Inside a drone's spray lance, a steel paint tube of 8 mm runs free for 907 mm between its end fittings. Around it is a carbon tube with a 19 mm bore. In flight the steel tube would shake and strike the carbon.

Support it at two places along its length. The paint tube is fitted with its supports already on it, pushed in from one end, and it grows by up to 1 mm in use, which must not be hindered. No paint touches the supports unless something leaks. A leak at either end fitting must show at a weep hole; the carbon tube has one, 3 mm wide, in its underside, 45 mm from the end at the spray tip. 120 pieces a year.

A rigid ring would need clearance to slide in, and would then rattle itself. Foam can be larger than the bore and still go in, so I make the spacer 20 mm outside for the 19 mm bore. That squeezes it by 0.5 mm all round, except at its slot.

The hole is 8 mm, to be glued on the paint tube. When that tube grows, the foam simply shears by the 1 mm.

A length of 25 mm keeps the ring square to the tube while it is pushed along. The shape is a tube with one straight slot, so it is cut from extruded foam tube with a saw, slotted with two strokes of a knife, and needs no tool.

A closed ring fills the whole 5.5 mm gap round the paint tube. Paint that leaks at the rear fitting is then dammed behind both rings, under pressure and out of sight, and can't reach the weep hole near the tip. So I cut a slot 6 mm wide through the wall, from end to end of the ring. The squeeze takes 3.1 mm off the ring's outer circumference. Even if all of that closes the slot, 2.9 mm stays open over the gap's 5.5 mm: 16 mm², against 7 mm² for the weep hole. The slot is narrower than the paint tube, so the tube can't drop into it.

A leak at the rear fitting shows late, as up to 0.2 litres of paint can gather in the carbon tube before it reaches the hole.

The model, in build123d:

```python
"""Liner spacer. Foam, a little larger than the lance's bore, with a slot that lets leaked paint through to the weep hole."""

import math
from build123d import *

LINER_D = 8
SPACER_D = 20
SPACER_L = 25
SPACER_SLOT = 6  # width; the squeeze closes it by 3.1 at most
PLAN = Plane.XY
CUT = Mode.SUBTRACT


def slab(sketch, plane, start, end, mode=Mode.ADD):
    """Extrudes a flat sketch along the plane's normal."""
    extrude(plane.offset(start) * sketch, amount=end - start, dir=plane.z_dir, mode=mode)


def discs(points, d):
    with BuildSketch() as shape, Locations(*points):
        Circle(d / 2)
    return shape.sketch


def figure(points):
    """A polygon; a third number rounds that corner."""
    with BuildSketch() as shape:
        Polygon(*[p[:2] for p in points], align=None)
        for p in points:
            if len(p) > 2:
                fillet(shape.vertices().sort_by_distance((*p[:2], 0))[0], p[2])
    return shape.sketch


def round_bar(d, start, end, plane=PLAN, at=(0, 0), mode=Mode.ADD):
    slab(discs([at], d), plane, start, end, mode)


def turn(profile, plane=PLAN, mode=Mode.ADD):
    """Revolves a list of (diameter, height) about the plane's normal."""
    section = Plane(plane.origin, plane.x_dir, -plane.y_dir) * figure([(p[0] / 2, *p[1:]) for p in profile])
    revolve(section, Axis(plane.origin, plane.z_dir), mode=mode)


def drill(plane, points, d, start, end, lead=0):
    """Holes along the plane's normal; lead chamfers their mouth at start."""
    slab(discs(points, d), plane, start, end, CUT)
    for point in points if lead else ():
        turn([(0, start), (d + 2 * lead, start), (d, start + math.copysign(lead, end - start)), (0, start + math.copysign(lead, end - start))], plane.shift_origin(plane.from_local_coords(point)), CUT)


d = SPACER_D
bore = LINER_D
length = SPACER_L

with BuildPart() as tube:
    round_bar(d, 0, length)
    drill(PLAN, [(0, 0)], bore, 0, length)
    slab(figure([(0, -SPACER_SLOT / 2), (d, -SPACER_SLOT / 2), (d, SPACER_SLOT / 2), (0, SPACER_SLOT / 2)]), PLAN, 0, length, CUT)  # through one side of the wall

result = tube.part
```
